Fourteen magnets line the inside of a motor's steel rotor ring, and left alone they slide together. This part spaces them evenly and closes the ring's lower end. Datum is that end, on the axis, up being into the ring.

The ring is 26.0 mm in the bore and 27.8 mm outside. Each magnet is 4.2 mm wide, stands from 0 to 5.7 mm high and fills radii 11.25 to 12.98 mm. The fixed core inside has a radius of 11 mm. The motor's fixed base, 26 mm across, has its top face 1.6 mm below the datum. The rotor runs at 25,000 rpm. It must not short the magnets' field. We build 4,000 motors a year.

Steel would bridge the field from magnet to magnet, so the part is 6061 aluminium. It starts as tube, which wastes little on so thin a ring. The slots are milled into the tube's end, then the lathe shapes the lip and parts it off.

The lip is 1 mm thick and 27.8 mm across, flush with the ring, and it leaves 0.6 mm over the fixed base. From it rises a comb 1.5 mm high with fourteen slots of 4.25 mm, so each magnet drops in with 0.05 mm to spare. That is enough to set the pitch; adhesive to the ring does the holding.

The comb is 25.96 mm outside, which leaves a film for adhesive in the 26 mm bore. The bore of 23 mm clears the core by 0.5 mm and lies behind the magnets' faces, so it never sets the air gap.

The model, in OpenSCAD:

```openscad
// Magnet lip. The datum, the ring's lower end, lies at z = 4.6; up is into the ring.

$fn = 168;

BELL_D = 27.8;
MAGNETS = 14;
MAGNET_W = 4.2;
COMB_H = 1.5;
COMB_SLOT = MAGNET_W + 0.05;  // teeth on the lip keep the magnets on their pitch
RING_BORE = 26;
RING_Z = 4.6;
BOND = 0.04;
LEAD_IN = 0.3;
LIP_T = 1;
RIM_BORE = 23;

comb = (RING_BORE - BOND) / 2;
foot = RING_Z - LIP_T;
top = RING_Z + COMB_H;
eps = 0.01;

// The face (radius, height) that is revolved about z.
module half_section() {
    polygon([
        [RIM_BORE / 2, foot],
        [BELL_D / 2 - 0.3, foot],
        [BELL_D / 2, foot + 0.3],
        [BELL_D / 2, RING_Z],
        [comb, RING_Z],
        [comb, top - LEAD_IN],
        [comb - LEAD_IN, top],
        [RIM_BORE / 2, top]
    ]);
}

module magnet_slots() {
    for (i = [0 : MAGNETS - 1])
        rotate([0, 0, i * 360 / MAGNETS])
            translate([(RIM_BORE + RING_BORE) / 4 - (RING_BORE - RIM_BORE) / 2, -COMB_SLOT / 2, RING_Z])
                cube([RING_BORE - RIM_BORE, COMB_SLOT, COMB_H + eps]);
}

difference() {
    rotate_extrude() half_section();
    magnet_slots();
}
```
